This is the left half of a drone's fuselage between y 225 and 598 mm, 60 a year; x is measured from the centre plane, where the right half is bonded on, y aft from the nose and z up, and the fuselage lines fix its outside. It joins 4 mm plywood frames at y 225, 418 and 598, a hatch whose sill rises from z 369 at y 225 to 407 at y 455, the hatch's 3 mm bolt at x 61, z 420, the wing aft of y 539, a 36 × 42 mm antenna at x 67, y 488 and a 12 mm button at x 20, y 540. Below, a 34 mm wide leg bracket with its knee at x 74, y 446, z 218 is screwed by two M4 to a bar inside and brings 120 N on landing; two 15 mm rubber mounts at x 32, y 264 and 328, on z 212, share a 75 N payload load with two opposite, the payload's turning neck, 45 mm across, passes through the belly at x 0, y 296, and rain must run out.

The shape is a thin double-curved skin with many local seats, at 60 a year. Sintered PA12 makes it without a mould and puts every seat in the same piece.

The wall is 1.1 mm, thinning to about 0.85 mm on the sloping shoulder between the hatch and the wing. Along the centre plane a rib 1.5 mm thick and 8 mm deep stiffens the edge and gives the glue a face; three 3 mm dowels set the halves to each other. The end frames lie half in this piece, in rebates, and the middle one in a groove, so they locate the shell while the epoxy cures.

Over the leg bracket the skin becomes a 5 mm roof, clamped between bracket and bar, so the metal carries the leg's bending. Each rubber mount stands on a 2.5 mm floor, its screw head sunk from below; a mount carries about 19 N. A shoulder continues the wing's leading edge ahead of y 539. The hatch bolt enters a solid keeper behind the opening. Two 3 mm drain holes lie beside the keel.

CAD program (CadQuery, mm):

```python
"""Left battery bay."""

import math
import cadquery as cq

PITCH, STANCE_Z = 3, 24.6  # the aircraft stands nose up on its legs
SEAT = 0.4
GAP = 0.3  # between shells that part in the field
CLEAR = {2: 2.4, 2.5: 2.9, 3: 3.4, 4: 4.5, 5: 5.5}  # ISO 273 medium
FUSELAGE = (
    (0, 6, 280, 292, 286, 0.4), (8, 26, 274, 316, 287, 0.6), (25, 47, 265, 340, 291, 0.9), (60, 70, 244, 369, 299, 1),
    (100, 88, 225, 393, 308, 1), (200, 125, 210, 431, 332, 1), (330, 138, 206, 444, 362, 1), (480, 133, 205, 441, 396, 1),
    (600, 130, 209, 443, 406, 1), (680, 128, 212, 439, 405, 1), (760, 123, 218, 432, 402, 1), (840, 115, 228, 425, 396, 1),
    (950, 100, 248, 417, 388, 0.9), (1080, 66, 300, 414, 381, 0.5), (1150, 44, 332, 412, 377, 0.2), (1186, 33, 343, 408, 376, 0))
FUSELAGE_FORM = ((2, 0.5), (3.3, 0.04))  # fullness and lean, above and below the chine
WALL, KEEL_T, KEEL_H = 1.1, 1.5, 8
DOWEL_D, DOWEL_L, DOWEL_FIT = 3, 10, 0.2  # dowels clock the shells at their bonded joints
KEEL_DOWELS = [(370, 210), (565, 212), (500, 436.5)]
START, END = 225, 598
LEG_FRAME_Y, LOW_FRAME_TOP = 418, 364
FRAME_T, FRAME_INSET, COLLAR, COLLAR_INSET = 4, 3, 4, 7
DRAIN_D, DRAIN_X, DRAIN_Y = 3, 6, (407, 586)  # the seams are not sealed; each bay drains at its lowest point
HATCH_CORNER, HATCH_REAR = (100, 348), 455
SILL_SLOPE = 0.165
BROW_SLOPE = 0.33
SILL_W = 10
SILL_T = 3
BOLT = (61, 432, 420)
BOLT_D = 3
BOLT_REACH = 29
PUCK = (36, 42)
PUCK_PLANE = cq.Workplane().transformed(offset=(67, 488, 430.5), rotate=(0, 14, 0)).plane
PAD_T = 5
ROOT_X, WING_NOSE, WING_TAIL = 134, 510, 838
WING_Z, WING_THICK, WING_CAMBER, TRAILING_T = 410, 0.13, 0.03, 1
NOTCH_Y = 539
LEG_Z = 219
LEG_X = 74
LEG_Y = 457
LEG_SWEEP = 6
BRACKET_W = 34
BRACKET_FOOT = 40
BRACKET_HOLES = (-32, -14)
ROOF_T = 5
LEG_PLANE = (
    cq.Workplane()
    .transformed(rotate=(PITCH, 0, 0))
    .transformed(offset=(LEG_X, LEG_Y, LEG_Z - STANCE_Z), rotate=(0, 0, -LEG_SWEEP))
    .plane
)
GIMBAL = (0, 296, 106)
DAMPER_D = 15
DAMPER_PITCH = 64
DAMPER_Z = 106
BELLY_HOLE = 56
DAMPER_FLOOR = 2.5
ARMING_BUTTON = (20, 540, 207)
BUTTON_D = 12
FAR = 2000


def about(middle, width):
    return middle - width / 2, middle + width / 2


def block(x=(-FAR, FAR), y=(-FAR, FAR), z=(-FAR, FAR), plane="XY"):
    return (
        cq.Workplane(plane)
        .workplane(offset=z[0])
        .moveTo((x[0] + x[1]) / 2, (y[0] + y[1]) / 2)
        .rect(x[1] - x[0], y[1] - y[0])
        .extrude(z[1] - z[0])
    )


def posts(d, points, z0, z1, plane="XY"):
    return cq.Workplane(plane).workplane(offset=z0).pushPoints(points).circle(d / 2).extrude(z1 - z0)


def keel_rods(d, length):
    """Rods across the keel, one at each dowel."""
    return cq.Workplane("YZ", origin=(-length / 2, 0, 0)).pushPoints(KEEL_DOWELS).circle(d / 2).extrude(length)


def count_up_to(keys, value):
    """How many of the rising keys do not exceed the value."""
    return sum(key <= value for key in keys)


def running_length(steps):
    run = [0]
    for step in steps:
        run.append(run[-1] + step)
    return run


def faired(rows):
    """Close rows on curves that pass through the given ones and never overshoot them."""
    steps = [math.hypot(b[0] - a[0], max(abs(v - u) for u, v in zip(a[1:4], b[1:4]))) for a, b in zip(rows, rows[1:])]
    rates = [[(v - u) / h for u, v in zip(a, b)] for a, b, h in zip(rows, rows[1:], steps)]
    slopes = [rates[0], *([2 * p * q / (p + q) if p * q > 0 else 0 for p, q in zip(a, b)] for a, b in zip(rates, rates[1:])), rates[-1]]
    return [[(1 + 2 * t) * (1 - t) ** 2 * a + t * (1 - t) ** 2 * h * p + t * t * (3 - 2 * t) * b + t * t * (t - 1) * h * q
             for a, b, p, q in zip(rows[k], rows[k + 1], slopes[k], slopes[k + 1])]
            for k, h in enumerate(steps) for t in (i / 40 for i in range(40))] + [list(rows[-1])]


LINE = faired(FUSELAGE)


def section(y, wall=0.0):
    """The outline of the fuselage at y, or of the room that lies a wall further in."""
    k = min(max(count_up_to([r[0] for r in LINE], y), 1), len(LINE) - 1)
    a, b = LINE[k - 1], LINE[k]
    _, half, low, high, chine, character = (u + (v - u) * (y - a[0]) / (b[0] - a[0]) for u, v in zip(a, b))
    side, under, over = (wall * math.hypot(1, (b[i] - a[i]) / (b[0] - a[0])) for i in (1, 2, 3))
    half, edges = half - 1.1 * side, []
    for rise, (full, lean) in zip((high - over - chine, low + under - chine), FUSELAGE_FORM):
        power, inset = 2 / (2 + (full - 2) * character), min(lean * character * abs(rise), 0.6 * half)
        turns = [k * math.pi / 200 for k in range(201)]
        ups = [math.sin(t) ** power if 0 < k < 200 else 0 for k, t in enumerate(turns)]
        fine = [((half - inset * r) * math.copysign(abs(math.cos(t)) ** power, math.cos(t)), chine + rise * r) for t, r in zip(turns, ups)]
        run = running_length(math.dist(p, q) for p, q in zip(fine, fine[1:]))
        spots = [(count_up_to(run, run[-1] * k / 12) - 1, run[-1] * k / 12) for k in range(1, 12)]
        points = [fine[0], *([p + (q - p) * (s - run[i]) / (run[i + 1] - run[i]) for p, q in zip(fine[i], fine[i + 1])] for i, s in spots), fine[-1]]
        ways = [cq.Vector(-inset, 0, way * rise).normalized() * (run[-1] / 12) for way in (1, -1)]
        edges.append(cq.Edge.makeSpline([cq.Vector(x, y, z) for x, z in points], tangents=ways, parameters=list(range(13)), scale=False))
    return cq.Wire.assembleEdges(edges)


def fuselage(y0, y1, wall=0.0, step=24):
    """A smooth solid from y0 to y1, lofted through sections at even steps along its outline."""
    run = running_length(math.hypot(b[0] - a[0], max(abs(v - u) for u, v in zip(a[1:4], b[1:4]))) for a, b in zip(LINE, LINE[1:]))
    ys = [r[0] for r in LINE]

    def interpolate(value, keys, values):
        k = min(max(count_up_to(keys, value), 1), len(keys) - 1)
        return values[k - 1] + (values[k] - values[k - 1]) * (value - keys[k - 1]) / (keys[k] - keys[k - 1])

    s0, s1 = interpolate(y0, ys, run), interpolate(y1, ys, run)
    count = max(round((s1 - s0) / step), 4)
    sections = [section(interpolate(s0 + (s1 - s0) * k / count, run, ys), wall) for k in range(count + 1)]
    return cq.Workplane(obj=cq.Solid.makeLoft(sections))


def slice_of_fuselage(y, inset, y0, y1):
    """The fuselage's outline at y, set in and drawn straight from y0 to y1."""
    outline = section(y, inset).moved(cq.Location(cq.Vector(0, y0 - y, 0)))
    return cq.Workplane(obj=cq.Solid.extrudeLinear(cq.Face.makeFromWires(outline), cq.Vector(0, y1 - y0, 0)))


def foil_point(s, x):
    """On a NACA four-digit section with a blunt trailing edge; s runs from -1 below it, round the nose, to 1 above."""
    chord, u = WING_TAIL - WING_NOSE, 1 - math.cos(math.pi * s / 2)
    half = 5 * WING_THICK * chord * (0.2969 * math.sqrt(u) - 0.126 * u - 0.3516 * u**2 + 0.2843 * u**3 - 0.1036 * u**4) + TRAILING_T / 2 * u
    mean = WING_CAMBER * chord * ((0.8 * u - u * u) / 0.16 if u < 0.4 else (0.2 + 0.8 * u - u * u) / 0.36)
    return cq.Vector(x, WING_NOSE + chord * u, WING_Z + mean + math.copysign(half, s))


def wing_foil(x):
    points = [foil_point(k / 14, x) for k in range(-14, 15)]
    return cq.Wire.assembleEdges([cq.Edge.makeSpline(points, parameters=list(range(29))), cq.Edge.makeLine(points[-1], points[0])])


def wing_root(half):
    return cq.Workplane(obj=cq.Solid.makeLoft([wing_foil(-half), wing_foil(half)], True))


def hatch_prism(lift):
    """All that lies above the hatch's sill, when this is raised by lift."""
    (y, z), rear = HATCH_CORNER, HATCH_REAR - 1.5 * lift
    return (
        cq.Workplane("YZ", origin=(-200, 0, 0))
        .polyline([
            (30, z + BROW_SLOPE * (y - 30) + lift),
            (y, z + lift),
            (rear, z + SILL_SLOPE * (rear - y) + lift),
            (rear, 480),
            (30, 480),
        ])
        .close()
        .extrude(400)
    )


def frame_seat(y):
    """The rebate that takes half of a frame, and the opening in the collar behind it."""
    rebate = slice_of_fuselage(y, FRAME_INSET - SEAT / 2, *about(y, FRAME_T))
    return rebate.add(slice_of_fuselage(y, COLLAR_INSET, *about(y, 2 * COLLAR + 2)))


seat = GIMBAL[2] + DAMPER_Z
dampers = [(DAMPER_PITCH / 2, GIMBAL[1] + side * DAMPER_PITCH / 2) for side in (-1, 1)]
keeper = block(about(BOLT[0], 14), (HATCH_REAR, HATCH_REAR + 9), (BOLT[2] - 6, FAR))

# What stays solid inside the shell
inside = fuselage(START, END, KEEL_H)
keel = block(x=about(0, 2 * KEEL_T)).cut(inside)
notch_rib = block(y=(NOTCH_Y - 3, NOTCH_Y + 2), z=(WING_Z - 20, FAR)).cut(inside)
collar = block(y=(LEG_FRAME_Y - 4, LEG_FRAME_Y + 8), z=(0, LOW_FRAME_TOP)).cut(
    slice_of_fuselage(LEG_FRAME_Y, COLLAR_INSET, *about(LEG_FRAME_Y, 30))
)
solid = (
    cq.Workplane()
    .add(keel)
    .add(notch_rib)
    .add(collar)
    .add(block(about(0, PUCK[0] + 7), about(0, PUCK[1] + 7), (-PAD_T - 1, 12), PUCK_PLANE))
    .add(hatch_prism(-SILL_T))
    .add(keeper)
    .add(block((-BRACKET_FOOT - 3, 30), about(0, BRACKET_W + 5), (-40, ROOF_T), LEG_PLANE))
    .add(posts(DAMPER_D + 3, dampers, 0, seat))
    .add(keel_rods(DOWEL_D + 3, DOWEL_L + 3))
)
room = fuselage(START + COLLAR, END - COLLAR, WALL).cut(solid, clean=False)

groove = slice_of_fuselage(LEG_FRAME_Y, FRAME_INSET - SEAT / 2, *about(LEG_FRAME_Y, FRAME_T + SEAT)).intersect(
    block(z=(0, LOW_FRAME_TOP + 1))
)
hatch_opening = (
    fuselage(START + COLLAR, HATCH_REAR + 20, SILL_W)
    .intersect(hatch_prism(-SILL_T - 2))
    .cut(keeper)
)

# shoulders that carry the leading edge on
shoulders = wing_root(ROOT_X - GAP).intersect(block(y=(0, NOTCH_Y + 5)))

# The room that the wing takes on top of the fuselage
under_wing = wing_root(ROOT_X).translate((0, 0, -GAP)).intersect(block(y=(NOTCH_Y - GAP, FAR)))
over_wing = block(y=(NOTCH_Y - GAP, WING_TAIL + 1), z=(WING_Z - GAP, FAR))

bay = (
    fuselage(START, END)
    .union(shoulders)
    .cut(room)
    .cut(cq.Workplane().add(frame_seat(START)).add(groove).add(frame_seat(END)))
    .cut(hatch_prism(0))
    .cut(hatch_opening)
    .cut(under_wing)
    .cut(over_wing)
)

# Antenna pad and arming button
button_x, button_y, button_z = ARMING_BUTTON
button = [(button_x, button_y)]
bay = (
    bay.union(block(about(0, PUCK[0] + 1), about(0, PUCK[1] + 1), (-PAD_T - 1, 0), PUCK_PLANE))
    .union(posts(BUTTON_D + 6, button, button_z, button_z + 5))
    .cut(posts(BUTTON_D + SEAT, button, button_z - 9, button_z + 9))
    .cut(posts(BUTTON_D + 3, button, button_z - 9, button_z))
    .cut(posts(6, [(0, 0)], -9, 1, PUCK_PLANE))
    .cut(block(about(0, PUCK[0] + 1), about(0, PUCK[1] + 1), (0, 9), PUCK_PLANE))
)

# Leg pocket, drains, dowels and hatch bolt
bay = (
    bay.cut(block((-BRACKET_FOOT - GAP, 60), about(0, BRACKET_W + 2 * GAP), (-60, 0), LEG_PLANE))
    .cut(posts(CLEAR[4], [(x, 0) for x in BRACKET_HOLES], -1, ROOF_T + 1, LEG_PLANE))
    .cut(posts(DRAIN_D, [(DRAIN_X, y) for y in DRAIN_Y], 0, 230))
    .cut(keel_rods(DOWEL_D + DOWEL_FIT, DOWEL_L + 0.6))
    .cut(cq.Workplane("XZ", origin=BOLT).circle((BOLT_D + 0.5) / 2).extrude(-(BOLT_REACH + 5)))
)

# Gimbal opening and damper seats
damper_top = seat - DAMPER_FLOOR
bay = (
    bay.cut(posts(BELLY_HOLE, [GIMBAL[:2]], 0, seat + 5))
    .cut(posts(2 * 4.3, dampers, damper_top - 10, damper_top))
    .cut(posts(CLEAR[4], dampers, damper_top - 4, damper_top + 4))
)

result = bay.intersect(block(x=(0, FAR)))
```
